We need a propeller blade that folds. Two of them make a rotor that turns anticlockwise seen from above, at 4,200 rpm in hover and 6,000 at most. The pair lifts 38 N in hover; design it for 88 N.

Each blade swings on an upright post, 23 mm from the rotor's axis. The post carries a bush, 10 mm outside and 8 long, to be pressed into the blade. Nylon washers, 16 mm across, lie above and below. The post is good for a pull of 2 kN.

Two fixed pins, 4 mm thick, stand 12.5 mm from the axis, square to the line of the posts. The blade must swing at least 90 degrees either way before it meets one. The next rotor's axis is 645 mm away; stay within 310 mm of your own.

Outdoors, -10 to 40 °C. 12,000 a year.

Spin sets the limit: the blade's own weight must not pull more than 2 kN. So it thins outward, from 6 mm at the neck to 1.4 at the tip. At 41 g, with its centre 120 mm from the axis, it pulls 0.041 x 0.12 x 628² = 1.9 kN. Injection-moulded PA6-GF30 carries this: the eye, 28 mm across and 8 thick, has about 129 mm² beside the bush, so 15 MPa on average. A groove in each face keeps the eye from sinking as it cools, and a small flat takes the gate.

The tip lies 292 mm from the axis. From about 170 mm outward the pitch falls from 11.5 to 7 degrees, an advance of roughly 225 mm a turn throughout. Further in it is held to 15 degrees, and the chord is greatest there, 52 mm.

The neck stays 27 mm wide and flat near the eye. That lets the blade swing 115 degrees before it touches a pin.

CAD program (build123d, mm):

```python
"""Blade CCW."""

import math
from build123d import *

EYE_R = 14
EYE_FLAT = 13.8
EYE_T = 8
EYE_GROOVE_R = 10
EYE_BUSH_D = 10
NECK_HALF = EYE_R - 0.4
BLADE_ROWS = [  # from the pivot: station, leading edge, trailing edge, thickness, land at the edges, pitch angle
    (0, NECK_HALF, -NECK_HALF, 6, 5.6, 0), (5, NECK_HALF, -NECK_HALF, 6, 5.4, 0), (12, NECK_HALF, -NECK_HALF, 6, 5, 0), (22, NECK_HALF, -NECK_HALF, 5.9, 3.5, 2), (33, 14.4, -17.5, 5.3, 1.9, 8.5),
    (45, 16.5, -25, 4.7, 1.3, 13.5), (58, 18.3, -29.5, 4.4, 1.1, 15), (72, 19, -30.8, 4.3, 1, 15), (90, 18.9, -30.2, 4.1, 1, 14.3), (115, 18, -28, 3.8, 0.9, 13), (150, 16, -24.5, 3.4, 0.8, 11.5),
    (185, 14, -20.5, 3, 0.8, 10), (215, 12, -16.5, 2.6, 0.8, 8.5), (238, 9.5, -13, 2.2, 0.8, 7.8), (256, 6.5, -10, 1.8, 0.8, 7.3), (269, 2, -7, 1.4, 0.8, 7)]


def slope(length, degrees):
    return length * math.tan(math.radians(degrees))


def outline(*corners):
    """A polygon through (x, y) or (x, y, corner radius)."""
    with BuildSketch() as sketch:
        Polygon(*[c[:2] for c in corners], align=None)
        for x, y, radius in (c for c in corners if len(c) == 3):
            fillet(sketch.vertices().sort_by_distance((x, y, 0))[0], radius)
    return sketch.sketch


def turned(*corners):
    """A profile of (radius, z) corners, ready to revolve about z."""
    return Plane.XZ * outline(*corners)


def aerofoil(station, leading, trailing, thickness, land, pitch):
    """A blade's section: arched above, flatter below, with a land at each edge."""
    def at(share, rise):
        y = leading + share * (trailing - leading)
        return (station, y, slope(y, pitch) + rise)

    body, arch = (thickness - land) * 4 / 3, 0.5 + min(pitch, 7) / 28
    with BuildLine() as section:
        Bezier(at(0, land / 2), at(0.06, land / 2 + arch * body), at(0.5, land / 2 + arch * body), at(1, land / 2))
        Line(at(1, land / 2), at(1, -land / 2))
        Bezier(at(1, -land / 2), at(0.5, -land / 2 - (1 - arch) * body), at(0.06, -land / 2 - (1 - arch) * body), at(0, -land / 2))
        Line(at(0, -land / 2), at(0, land / 2))
    return Face(section.wire())


with BuildPart() as blade:
    loft([aerofoil(*row) for row in BLADE_ROWS])
    revolve(turned((0, -EYE_T / 2), (EYE_R - 0.15, -EYE_T / 2, 0.8), (EYE_R, 0), (EYE_R - 0.15, EYE_T / 2, 0.8), (0, EYE_T / 2)))
    split(bisect_by=Plane.YZ.offset(-EYE_FLAT))  # a flat for the gate
    for side in (-1, 1):  # a groove in each face cores the eye
        face, floor = side * EYE_T / 2, side * (EYE_T / 2 - 1.8)
        revolve(turned((EYE_GROOVE_R - 1.2, face), (EYE_GROOVE_R - 0.9, floor, 0.7), (EYE_GROOVE_R + 0.9, floor, 0.7), (EYE_GROOVE_R + 1.2, face)), mode=Mode.SUBTRACT)
    Cylinder(EYE_BUSH_D / 2, EYE_T, mode=Mode.SUBTRACT)

result = blade.part
```
